- Holds one end of a wooden beam that carries the motor for a robot's sideways sway. The same part must serve both ends.
- Datum: the beam's underside, at the vertical inner face of a wooden cleat.
- Beam: 18 mm wide and 36 mm high, with its centre line 16 mm from the cleat's face. One vertical M4 bolt comes down through it.
- Cleat: its top lies 26 mm below the beam. Two M4 bolts come through it horizontally, 36 mm below the beam and 9 mm to each side of the beam's bolt.
- A deck lies 54 mm below the beam.
- Above the cleat, toward the robot's middle, a wooden post sways with the torso. It reaches 2 mm past the cleat's face and, along the beam, comes within 31.8 mm of the beam's bolt.
- Load at the motor's peak, per end: 103 N along the beam, 70 N vertical, and 15 N away from the cleat or toward it.
- Needed: two a year, for indoor use.

An angle does this: a flange under the beam and a web down to the cleat's bolts. I cut it from 2 mm aluminium 5052-H32, which folds at a 2 mm inside radius without cracking.

The web is 60 mm wide, which leaves 1.8 mm to the swaying post. The pull along the beam runs parallel to the web, the way it is stiff, but acts at the beam's bolt, so it also twists the web by 103 N × 16 mm = 1.6 N·m. The worst bending is at the cleat's bolts: 70 N × 16 mm + 15 N × 36 mm = 1.7 N·m. Less two holes, the section there has 34 mm³, so the bending stress is 49 N/mm². The twist adds a shear stress of 3 × 1650 N·mm / (51 mm × (2 mm)²) = 24 N/mm². Together they make √(49² + 3 × 24²) = 64 N/mm², well under the alloy's yield of about 190.

The flange reaches 28 mm from the cleat, 3 mm past the beam's far side. The web ends 46 mm down, 10 mm past the bolts and 8 mm clear of the deck. All holes are 4.5 mm and symmetrical about the middle, so there is no left or right part. A row of three spare holes lies 14 mm down.

The model, in build123d:

```python
"""Beam bracket. Its web lies flat, with y downward from the sway beam; both ends of the beam take the same hole pattern."""

import math
from build123d import *

Y = Vector(0, 1, 0)
Z = Vector(0, 0, 1)
STRIP, THICK, LATH = 28, 18, 12  # planed pine: 28 x 18, 28 x 12 and 28 x 28
BOARD, DECK = 12, 6  # MDF
SHEET = 2
WASHER = 1.6
M4_HOLE = 4.5
THIGH = 420
SHIN = 415
LOW = 150
THIGH_LEAN, SHIN_LEAN = 12, 18  # thigh and low strips lean forward, the shin back
ANKLE_Z, HIP_PIVOT_Y = 32, -14
DOWN_THIGH = Vector(0, -math.sin(math.radians(THIGH_LEAN)), -math.cos(math.radians(THIGH_LEAN)))
DOWN_SHIN = Vector(0, math.sin(math.radians(SHIN_LEAN)), -math.cos(math.radians(SHIN_LEAN)))
HIP_FRONT = Vector(0, HIP_PIVOT_Y, ANKLE_Z - (THIGH + LOW) * DOWN_THIGH.Z - SHIN * DOWN_SHIN.Z)
HIP_HIGH = 22
HIP_SPACER = 11.8
PELVIS_Z = HIP_FRONT.Z + HIP_HIGH + LATH + WASHER + HIP_SPACER - DECK
PELVIS_D = 210
LAYER = DECK + STRIP
PELVIS_TOP = PELVIS_Z + 2 * LAYER + DECK
CHEEK_BOLTS = (166, 184)
CHEEK_BOLT_Z = 18
CLEAT_Y = PELVIS_D / 2 - BOARD - THICK / 2
SWAY_BEAM_Y = -59
SWAY_BEAM_Z = PELVIS_Z + 128
BEAM_BRACKET_X, BEAM_BRACKET_W, BEAM_BRACKET_H, BEAM_BRACKET_D, BEAM_BRACKET_SPARE = sum(CHEEK_BOLTS) / 2, 60, 46, 28, (20, 14)


def facing(at, normal, x=None):
    """A place whose z points out of a face."""
    return Plane(Vector(at), x_dir=x, z_dir=normal).location


def drill(points, face, d, depth=None, sink=None):
    """Holes square to a face: through, blind or countersunk."""
    with Locations(*[facing(p, face) for p in points]):
        if sink:
            CounterSinkHole(d / 2, sink / 2, depth, counter_sink_angle=90)
        else:
            Hole(d / 2, depth)


def bend(at, outward, length, t):
    """A quarter turn of sheet that leaves the flat at its underside, toward outward, and stands up."""
    with BuildSketch(Plane(Vector(at) + Z * 2 * t, x_dir=outward, z_dir=outward.cross(Z))) as quarter:
        Circle(2 * t)
        Circle(t, mode=Mode.SUBTRACT)
        Rectangle(2 * t, 2 * t, align=(Align.MIN, Align.MAX), mode=Mode.INTERSECT)
    extrude(quarter.sketch, amount=length / 2, both=True)


def block(x, y, z, mode=Mode.ADD):
    """A box between two limits on each axis."""
    with Locations((min(x), min(y), min(z))):
        Box(abs(x[1] - x[0]), abs(y[1] - y[0]), abs(z[1] - z[0]), align=Align.MIN, mode=mode)


BEAM_BRACKET_Y = -CLEAT_Y + THICK / 2

with BuildPart() as part:
    block((-BEAM_BRACKET_W / 2, BEAM_BRACKET_W / 2), (2 * SHEET, BEAM_BRACKET_H), (0, SHEET))
    bend((0, 2 * SHEET, 0), -Y, BEAM_BRACKET_W, SHEET)
    block((-BEAM_BRACKET_W / 2, BEAM_BRACKET_W / 2), (0, SHEET), (2 * SHEET, BEAM_BRACKET_D))
    drill([(x - BEAM_BRACKET_X, SWAY_BEAM_Z - PELVIS_TOP - CHEEK_BOLT_Z) for x in CHEEK_BOLTS], Z, M4_HOLE)
    drill([(k * BEAM_BRACKET_SPARE[0], BEAM_BRACKET_SPARE[1]) for k in (-1, 0, 1)], Z, M4_HOLE)
    drill([(0, 0, SWAY_BEAM_Y - BEAM_BRACKET_Y)], Y, M4_HOLE)

result = part.part
```
